Needed: 120,000 a year of a cap for the ends of a servo motor's stator teeth. One design serves both ends. It carries the coil where the wire turns round the tooth.

From the motor's axis, along the tooth, in mm:
- Tooth 6.6 wide, from its tip's back at 21.4 to the yoke at 33.5. The tip is 8 wide and starts at 20.
- The yoke has a 2 mm hole at 36.1. Dimples of 2 diameter stand 0.25 proud on the tooth at 24.5 and 31.
- Paper liners, 0.2 thick, stand 2.5 above the stack on both sides of the tooth. The wire mustn't press on their edges.
- The coil of 0.63 wire builds up 3.6 at the yoke and 1.8 at the tip.
- Two terminal pins, 1.1 thick with a 0.9 foot that is knurled to 1.1, stand at 35.3, 4.5 to each side.
- A circuit board rests 9 above the stack.
- Housing bore radius 39, but 38.5 round the front caps; neighbours every 30°.
- Winding heat of class H, then epoxy potting.

The part must insulate, stand class H heat and hold pins, in large numbers. That points to moulded PPS with 40 % glass.

A saddle 3.7 high carries the end turns. It tops the 2.5 of paper by 1.2, and its edges have a 1 mm radius for the wire. Underneath it is hollow, which clears the dimples and keeps the walls near 1.1.

A saddle only as wide as the tooth leaves the paper standing 0.2 outside it on each side, and taut wire bends over the edge. So this one is 7.2 wide from 2.6 above the stack upward: it overhangs the paper by 0.1 on each side, and lies 0.1 above its edges. Beside the saddle the mould parts at this step, with the cheeks' draft reversed below it. The wire runs past the step, so its edge must be free of flash, and the radius starts 0.1 above it. The coil's designer is asked to move the coil's inside to suit, by 0.1 on each side and 0.2 at each end.

Cheeks hold the coil at both ends. The inner one is 6 high, above the 5.5 that the coil reaches there. The outer one is 9, so it also seats the board.

A 1.9 peg enters the yoke's hole, and two lips reach 2 down beside the tooth's tip. Together they stop the cap from turning or sliding; the coil then holds it down.

Behind the outer cheek a ledge carries two posts with 0.9 holes for the pins, and slots in the cheek lead the coil's ends to them. Elsewhere the mould parts on the face that lies on the stack, with 0.5° of draft on the cheeks.

CAD program (build123d, mm):

```python
"""End insulator. It carries the end turns over the liners' edges. z = 0 lies on the stack's end; a peg in the yoke and two lips beside the tooth's tip locate it."""

from build123d import *

TOOTH_W = 6.6
TIP_HALF = 4
TIP_BACK = 21.4
YOKE_IN = 33.5
PEG_AT, PEG_D, PEG_L, PEG_PLAY = (36.1, 0), 2, 2, 0.1  # the yoke's hole, and the peg that enters it
PAPER_T, PAPER_OVER, PAPER_PLAY = 0.2, 2.5, 0.1  # the liners: thickness, height above the stack, and what the saddle clears them by
CAP_WALL, CAP_DRAFT, SADDLE_R, LIP_W = 1.1, 0.5, 1, 0.9
STEP_Z, STEP_LAND = PAPER_OVER + PAPER_PLAY, 0.1  # from here upward the saddle overhangs the paper; the land keeps the parting line off the wire's bend
SADDLE_W, SADDLE_T = TOOTH_W + 2 * (PAPER_T + PAPER_PLAY), STEP_Z + STEP_LAND + SADDLE_R
INNER_CHEEK, OUTER_CHEEK = (10.4, 6), (16.6, 9)  # width, height
CHEEK_ROOT_R = 0.3
PIN_AT = (35.3, 4.5)
PIN_D = 1.1
PIN_FOOT = 1
POST_D = 3.2
POST_H = 4
PIN_SEAT_D = 0.9
WIRE_D = 0.63
UP = (Align.CENTER, Align.CENTER, Align.MIN)
DOWN = (Align.CENTER, Align.CENTER, Align.MAX)


def rounded(corners):
    """A face from corners (x, y) or (x, y, radius)."""
    with BuildSketch() as face:
        with BuildLine():
            Polyline(*[c[:2] for c in corners], close=True)
        make_face()
        for x, y, r in (c for c in corners if len(c) > 2 and c[2]):
            fillet(face.vertices().sort_by_distance((x, y, 0))[0], r)
    flat = face.face()
    return flat if flat.normal_at().Z > 0 else -flat


def level(z):
    return Plane.XY.offset(z)


def drafted(face, z0, z1, angle):
    """The face at z0, drawn to z1 and narrowing by the angle (widening, if that is negative)."""
    with BuildPart() as body:
        extrude(level(z0) * face, amount=abs(z1 - z0), dir=(0, 0, 1 if z1 > z0 else -1))
        sides = [f for f in body.faces() if abs(f.normal_at().Z) < 0.5]
        draft(sides, Plane((0, 0, z0), z_dir=(0, 0, z1 - z0)), angle)
    return body.part


PINS = [(PIN_AT[0], side * PIN_AT[1]) for side in (1, -1)]
LEDGE_END, LEDGE_W = PIN_AT[0] + POST_D / 2 + 0.3, 2 * PIN_AT[1] + POST_D + 0.6


def rectangle(x0, x1, width):
    return rounded([(x0, -width / 2), (x1, -width / 2), (x1, width / 2), (x0, width / 2)])


half = SADDLE_W / 2
with BuildPart() as insulator:
    saddle = rounded([(-half, 0), (half, 0), (half, SADDLE_T, SADDLE_R), (-half, SADDLE_T, SADDLE_R)])
    extrude(Plane.YZ.offset(TIP_BACK - CAP_WALL / 2) * saddle, amount=YOKE_IN - TIP_BACK + CAP_WALL)
    add(drafted(rectangle(TIP_BACK - CAP_WALL, TIP_BACK, INNER_CHEEK[0]), 0, INNER_CHEEK[1], CAP_DRAFT))
    add(drafted(rectangle(YOKE_IN, YOKE_IN + CAP_WALL, OUTER_CHEEK[0]), 0, OUTER_CHEEK[1], CAP_DRAFT))
    fillet([e for e in insulator.edges() if min(abs(e.center().X - x) for x in (TIP_BACK, YOKE_IN)) < 0.1 and abs(e.center().Y) < half + 0.01 and 1 < e.center().Z < SADDLE_T + 0.01], CHEEK_ROOT_R)
    add(drafted(rectangle(YOKE_IN + CAP_WALL / 2, LEDGE_END, LEDGE_W), 0, CAP_WALL, 2))
    with Locations(*[(x, y, CAP_WALL) for x, y in PINS]):
        Cone(POST_D / 2, POST_D / 2 - 0.1, POST_H - CAP_WALL, align=UP)
    with BuildSketch():  # hollow underneath, where the dimples stand
        with Locations(((TIP_BACK + YOKE_IN) / 2, 0)):
            RectangleRounded(YOKE_IN - TIP_BACK, TOOTH_W - 2 * CAP_WALL, 0.5)
    extrude(amount=SADDLE_T - CAP_WALL, taper=2, mode=Mode.SUBTRACT)
    fillet(insulator.edges(Select.LAST).group_by(Axis.Z)[-1], CHEEK_ROOT_R)
    with Locations(PEG_AT):
        Cone((PEG_D - PEG_PLAY) / 2 - 0.1, (PEG_D - PEG_PLAY) / 2, PEG_L, align=DOWN)
    for side in (1, -1):
        add(drafted(Pos(0, side * (TIP_HALF + (PEG_PLAY + LIP_W) / 2)) * rectangle(TIP_BACK - CAP_WALL, TIP_BACK, LIP_W), 0, -PEG_L, CAP_DRAFT))
        # the paper's room under the saddle's overhang; the mould's lower half forms it, so it widens downward
        start, end, flank, outside = TIP_BACK - PAPER_PLAY / 2, YOKE_IN + PAPER_PLAY / 2, side * TOOTH_W / 2, side * OUTER_CHEEK[0]
        room = rounded([(start, flank, CHEEK_ROOT_R), (end, flank, CHEEK_ROOT_R), (end, outside), (start, outside)])
        add(drafted(room, STEP_Z, -PEG_L, -CAP_DRAFT), mode=Mode.SUBTRACT)
    with Locations(*[(x, y, PIN_FOOT) for x, y in PINS]):
        Cylinder(PIN_SEAT_D / 2, POST_H, align=UP, mode=Mode.SUBTRACT)
    with Locations(*[(YOKE_IN + CAP_WALL / 2, y, POST_H) for _, y in PINS]):  # ways for the coil's ends
        Box(CAP_WALL + 0.1, PIN_D + 2 * WIRE_D + 0.2, OUTER_CHEEK[1], align=UP, mode=Mode.SUBTRACT)

result = insulator.part
```
